- Carries the rotor of a drone's direct-drive motor and its propeller.
- Datum: the motor's mounting face, z toward the propeller.
- Two 6005 bearings (25 mm bore, 12 mm wide) lie at z = 5 to 17 and 42 to 54, with a spacer between their inner rings.
- A self-locking nut M25 × 1.5, 10.5 mm high, clamps them from z = 5 downward. Two full turns must stand through it.
- The rotor's cap sits at z = 66 to 76 and the propeller hub above it. Both have 20 mm bores to be centred.
- Four M6 screws, evenly spaced on a 20 mm radius, come down to z = 59, and two M4 on the same radius to z = 60. The M4 lie opposite each other, each midway between two M6.
- The fixed motor ends at z = 54; windings stand higher beyond 50 mm radius.
- Loads: 960 N pull or 690 N push, and 70 N m of tilting at 2,700 rpm. The 58 N m of drive passes from cap to hub.
- 320 a year, and light.

Drive torque stays in the stack of cap and hub, so below its flange the shaft carries only thrust and tilting. I turn it from 42CrMo4 and grind the bearing seats to 25 k5, because they must not creep.

The tilting peaks at the upper bearing: 70 N m / 1,335 mm³ = 52 MPa, with a 15 mm bore. The bore saves about 0.13 kg a shaft.

A 30 mm collar at z = 54 to 56 presses on the upper inner ring only and lifts the flange 2 mm clear of the fixed motor. The nut pulls both inner rings and the spacer against it, so thrust is held in both directions. The thread runs to z = -9.5, which leaves two turns beyond the nut after the 1 mm chamfer.

The flange is 54 mm wide and 10 mm thick. The M6 screws find 7 mm of steel thread in it. Above it a 19.97 mm pilot reaches z = 82 and centres both cap and hub.

The part in build123d (millimetres):

```python
"""Motor shaft."""

import math
from build123d import *

STACK_Z = 12
STACK_H = 42
BASE_H = STACK_Z + STACK_H
BEARING_BORE = 25
BEARING_W = 12
BEARING_Z = (5, BASE_H - BEARING_W)
JOURNAL = BEARING_BORE + 0.01
FLANGE_D, FLANGE_Z, SHAFT_PILOT_D, SHAFT_BORE, SHAFT_Z = 54, (56, 66), 20, 15, (-9.5, 82)
PROP_SCREW_R = 20


def polar(r, angle):
    return r * math.cos(math.radians(angle)), r * math.sin(math.radians(angle))


def square(r):
    """Four places on a circle, on the diagonals."""
    return [polar(r, 45 + 90 * k) for k in range(4)]


def half_section(points):
    """The half section (r, z) of a turned piece."""
    with BuildSketch(Plane.XZ) as section:
        Polygon(*points, align=None)
    return section.sketch


CAP_SCREWS = [(PROP_SCREW_R, 0), (-PROP_SCREW_R, 0)]  # they keep the bell on its shaft without a propeller
SHAFT_RELIEF = (BEARING_Z[0] - 1, BEARING_Z[0] + 2)
SHAFT_RELIEF_D = 22.6
SHAFT_PILOT = (SHAFT_PILOT_D - 0.03) / 2
SHAFT_OUTSIDE = [(BEARING_BORE / 2 - 1, SHAFT_Z[0]), (BEARING_BORE / 2, SHAFT_Z[0] + 1), (BEARING_BORE / 2, SHAFT_RELIEF[0]), (SHAFT_RELIEF_D / 2, SHAFT_RELIEF[0]),
                 (SHAFT_RELIEF_D / 2, SHAFT_RELIEF[1]), (JOURNAL / 2, SHAFT_RELIEF[1]), (JOURNAL / 2, BASE_H), (15, BASE_H), (15, FLANGE_Z[0]),
                 (FLANGE_D / 2, FLANGE_Z[0]), (FLANGE_D / 2, FLANGE_Z[1]), (SHAFT_PILOT, FLANGE_Z[1]), (SHAFT_PILOT, SHAFT_Z[1] - 1), (SHAFT_PILOT - 1, SHAFT_Z[1])]

with BuildPart() as shaft:
    revolve(half_section([*SHAFT_OUTSIDE, (SHAFT_BORE / 2, SHAFT_Z[1]), (SHAFT_BORE / 2, SHAFT_Z[0])]), Axis.Z)
    with Locations(*square(PROP_SCREW_R)):
        Hole(6 / 2, SHAFT_Z[1])  # M6
    with Locations(*CAP_SCREWS):
        Hole(4 / 2, SHAFT_Z[1])  # M4

result = shaft.part
```
